- Backs an elastic buffer at the end of a slide's travel.
- Datum: the bed's pad as z 0, the middle of its peg hole as x 0, y 0; x points to the buffer.
- Pad: hole 11 diameter, 5.5 deep; M6 threads at y ±19.
- Buffer: 50 wide and 16 high, its back at x 8, centre at z 9. Two M4 screws at y ±10 hold it; they need 8 mm of thread depth.
- Behind, a bearing cover stands at x −8.4. Above, a turning ball screw passes at z 23.
- Load: up to 10 kN along x, centred at most 9.5 above the pad.
- 800 a year, in oil and chips.

A 10 kN blow shouldn't reach the screws' shanks. A peg 10.9 across and 5 long, milled in one with the sole, takes it at 107 MPa of shear. Its play in the pad is 0.1 mm, against 0.6 mm for the M6 screws in their holes, so the peg bears first.

The blow also tips the block. From the peg's middle the lever is 12 mm, so 120 N m acts about an edge 8 mm behind the screws. Each screw then holds 7.5 kN, within the reach of a class 12.9 M6.

C45 flat bar, milled to 16 × 54 × 17, fits between buffer and cover and stays 6 mm below the ball screw. The M6 heads are sunk 7 mm, with 10 mm of steel left under them. The M4 threads are blind and 10 deep. Blackening protects the part.

The model, in CadQuery:

```python
"""Stop block."""

import math
import cadquery as cq

M4, M6 = 4, 6
PITCH = {M4: 0.7}
CLEARANCE = {M6: 6.6}
COUNTERBORE = {M6: 11}
SINK = {M6: 7}
PILOT_EXTRA = 3  # a blind hole is drilled so much deeper than its thread
DRILL_POINT = 118
MOUTH = 0.3  # lead-in at the peg's end
STOP_L, STOP_W, STOP_H, STOP_HOLES = 16, 54, 17, 38
PEG_D = 11
PEG_L = 5
PEG_PLAY = 0.1
BUFFER_H = 16
BUFFER_HOLES = 20
BUFFER_THREAD = 10
BUFFER_Z = STOP_H - BUFFER_H / 2

STOP_SCREWS = [(0, -STOP_HOLES / 2), (0, STOP_HOLES / 2)]
BUFFER_SCREWS = [(-BUFFER_HOLES / 2, 0), (BUFFER_HOLES / 2, 0)]


def point_length(d):
    return d / 2 / math.tan(math.radians(DRILL_POINT / 2))


def tapped_hole(d, deep):
    """What a tapped blind hole takes away: its size to the depth, then the drilled hole with its point."""
    pilot = d - PITCH[d]
    end = -deep - PILOT_EXTRA
    return (
        cq.Workplane("XZ")
        .polyline([(0, 0), (d / 2, 0), (d / 2, -deep), (pilot / 2, -deep), (pilot / 2, end), (0, end - point_length(pilot))])
        .close()
        .revolve(360, (0, 0), (0, 1))
    )


tapping = tapped_hole(M4, BUFFER_THREAD).val()
buffer_holes = (
    cq.Workplane("YZ", origin=(STOP_L / 2, 0, BUFFER_Z))
    .pushPoints(BUFFER_SCREWS)
    .eachpoint(lambda loc: tapping.moved(loc), True)
)

stop = (
    cq.Workplane("XY")
    .box(STOP_L, STOP_W, STOP_H, centered=(True, True, False))
    .faces("<Z")
    .workplane(origin=(0, 0, 0))
    .circle((PEG_D - PEG_PLAY) / 2)
    .extrude(PEG_L)
    .faces("<Z")
    .edges()
    .chamfer(MOUTH)
    .faces(">Z")
    .workplane(origin=(0, 0, STOP_H))
    .pushPoints(STOP_SCREWS)
    .cboreHole(CLEARANCE[M6], COUNTERBORE[M6], SINK[M6])
    .cut(buffer_holes)
)

result = stop
```
